Needed: a dust and water seal for the greased ball joint between a wiper lever and its rod, 600,000 a year. Heights count from the lever's flat top, which is 19 mm wide and ends in a half circle about the stud.
- A stud stands on the lever: a 12.3 mm collar up to 2 mm, an 8 mm neck from 3 mm, and a 12 mm ball centred at 9.5 mm.
- The plastic socket on the ball has its flat underside at 6.9 mm. That face runs from 12.4 to 19.2 mm in diameter, with a groove between 13.6 and 15.6 mm.
- The socket swings about the stud at every sweep and tilts by up to 6.5 degrees. The seal must stay closed and not hinder it.
- It goes on over the ball before the socket is snapped on, and nothing else holds it.
- Splash water, salt, grease, -30 to +80 °C.

A seal that follows a tilting face with little force has to be soft and thick, so this is a ring of moulded foam. It has to be closed-cell NBR sponge: open cells would soak up the splash water, and NBR bears the grease.

It is 9.6 mm high where it touches the socket. The gap is 6.9 mm, so it is squeezed by 2.7 mm, or 28 %. The top is flat out to 16 mm in diameter. At that edge a tilt of 6.5 degrees lifts the socket by 0.9 mm, and 1.8 mm of squeeze remains.

Beyond the flat the top slopes down to a rim 4.5 mm high and 25 mm across, so the socket's edge can dip without pressing on a full block of foam. The rim overhangs the 19 mm lever by 3 mm, but the flat, 16 mm across, has the lever under all of it.

The bore is 11.8 mm. It stretches over the 12 mm ball and then grips the 12.3 mm collar, which holds the ring in place. The rim's edges are rounded by 1.8 mm.

The part in FreeCAD (millimetres):

```python
"""Small seal. Its top falls away outward, so that the socket can rock on it."""

import FreeCAD as App
import Part
from FreeCAD import Vector

SMALL_SEAL = (25, 4.5)
SMALL_FREE = 9.6
SEAL_BORE = 11.8
SEAL_LAND = 16


def turned(*profile):
    """A body of revolution about z from (radius, height) corners."""
    points = [Vector(r, 0, z) for r, z in profile]
    face = Part.Face(Part.makePolygon(points + points[:1]))
    return face.revolve(Vector(0, 0, 0), Vector(0, 0, 1), 360)


(d, height), bore = SMALL_SEAL, SEAL_BORE / 2
seal = turned((bore, 0), (d / 2, 0), (d / 2, height), (SEAL_LAND / 2, SMALL_FREE), (bore, SMALL_FREE))
rims = [e for e in seal.Edges if isinstance(e.Curve, Part.Circle) and e.Curve.Radius > d / 2 - 0.1]
seal = seal.makeFillet(1.8, rims)

result = seal
Part.show(result)
```
